A sliding door hangs on two brackets that reach back through narrow slits to its rails. This is the left one of the lower door. Positions are with the door shut, from the floor between the robot's wheels: x right, y rear, z up.

- Door: three screw bosses end at y −196, x −174.5, z 362, 454, 545, for 2.9 mm screws from behind.
- Slit: x −180 to −184, near y −186 to −172; its lower end is at z 324. Hexagon pillars, 5.5 mm across flats, cross it at y −176, z 331 and 885.
- Carriage: face at x −181, M3 threads at y −165 and −145, z 519.7 and 539.7.
- Belt clamp: same face, 2.9 mm screws at y −131, z 580 and 594.
- End sensor: face at x −178, centred on y −111, z 590; it sees steel within 4 mm.
- Belt pulley: axis at y −112, z 548, 26 mm across its flanges; it reaches out past the carriage's face, to x −189.7.

The door rises 264.6 mm. One belt may pull with 38 N, and cargo may push this side of the door forward with 45 N. Yearly need: 3,000.

The slit is 4 mm wide, and 1 mm of air on each side leaves 2 mm for the bracket. Steel does the job at that thickness and also triggers the inductive sensor. I laser-cut it from DC01, bend it once and powder coat it.

The main web lies flat on carriage and belt clamp at x −181 to −183, so it passes straight through the slit without a joggle. A flange turns inward behind the door's bosses, with all three holes in line.

In front the web is 208 mm high, to hold the door at its top and bottom screws. It starts at z 349, 25 mm above the slit's end. It narrows behind the slit, rises to the belt clamp and ends in a tail at y −104. The tail covers the sensor at a distance of 3 mm, so no separate flag is needed.

CAD program (OpenSCAD, mm):

```openscad
// Lower left bracket.

$fn = 96;

SIDES = [-1, 1];
DEPTH = 490;
END = DEPTH / 2;
SLOT_LOW = 324;
SLOT_RELIEF = 25;
SHELL_FRONT = -182;
DOOR_LOW = 264;
UPPER_DOOR_HIGH = 368;
DOOR_SEAT_Y = -196;
LOWER_BOSS_X = 174.5;
LOWER_BOSS_Z = [362, 454, 545];
CLEAR_TAPPING = 3.4;  // 2.9 tapping screws, outside ISO 273
CLEAR_M3 = 3.4;  // ISO 273, medium
FRAME_X = 168;
RAIL_Y = -155;
RAIL_LOW = 507;
CARRIAGE = [45.4, 27, 13];  // long carriage, M3
CARRIAGE_SCREWS = 20;
CARRIAGE_Z = RAIL_LOW + CARRIAGE[0] / 2;
SEAT_X = FRAME_X + CARRIAGE[2];
SHAFT_Z = 548;
SHAFT_Y = RAIL_Y + 43;
GRIP_Z = SHAFT_Z + 39;
GRIP_SCREWS = [[-19, -7], [-19, 7]];
BRACKET_T = 2;
BRACKET_LOW = SLOT_LOW + SLOT_RELIEF;

t = BRACKET_T;
tail = SHAFT_Y + 8;
seat = DOOR_SEAT_Y + t / 2;
web = SEAT_X + t / 2;
low = CARRIAGE_Z - 22;
high = GRIP_Z + 14;
knee = [RAIL_Y + 17, low - 20];
brow = [[RAIL_Y, high], [SHELL_FRONT + 8, LOWER_BOSS_Z[2] + 12]];
outline = [
    [-END, BRACKET_LOW],
    [SHELL_FRONT + 8, BRACKET_LOW],
    knee,
    [RAIL_Y + 17, GRIP_Z - 16],
    [tail, GRIP_Z - 16],
    [tail, high],
    brow[0],
    brow[1],
    [-END, brow[1][1]]
];

function arc(centre, r, from, to, steps = $fn / 4) =
    [for (i = [0 : steps])
        let (a = from + (to - from) * i / steps)
        centre + r * [cos(a), sin(a)]];

// The section of the bent sheet of thickness t, with inside radius t.
module bent() {
    start = LOWER_BOSS_X - 4.5;
    centre = [web - t / 2 - t, seat + t / 2 + t];
    polygon(concat(
        [[start, seat - t / 2]],
        arc(centre, 2 * t, -90, 0),
        [[web + t / 2, tail], [web - t / 2, tail]],
        arc(centre, t, 0, -90),
        [[start, seat + t / 2]]
    ));
}

// The side view, drawn in y, z, with all its corners rounded.
module shape(r = 4) {
    offset(r = -r) offset(delta = r)
        offset(r = r) offset(delta = -r)
            polygon(outline);
}

// A round hole through the web, square to x.
module web_hole(y, z) {
    translate([web, y, z])
        rotate([0, 90, 0])
            cylinder(d = CLEAR_M3, h = 4, center = true);
}

module bracket() {
    difference() {
        intersection() {
            translate([0, 0, DOOR_LOW])
                linear_extrude(UPPER_DOOR_HIGH)
                    bent();
            translate([FRAME_X, 0, 0])
                rotate([90, 0, 90])
                    linear_extrude(40)
                        shape();
        }

        for (z = LOWER_BOSS_Z)
            translate([LOWER_BOSS_X, seat, z])
                rotate([90, 0, 0])
                    cylinder(d = CLEAR_TAPPING, h = 4, center = true);

        for (sy = SIDES, sx = SIDES)
            web_hole(RAIL_Y + sx * CARRIAGE_SCREWS / 2, CARRIAGE_Z + sy * CARRIAGE_SCREWS / 2);

        for (p = GRIP_SCREWS)
            web_hole(SHAFT_Y + p[0], GRIP_Z + p[1]);
    }
}

mirror([1, 0, 0])
    bracket();
```
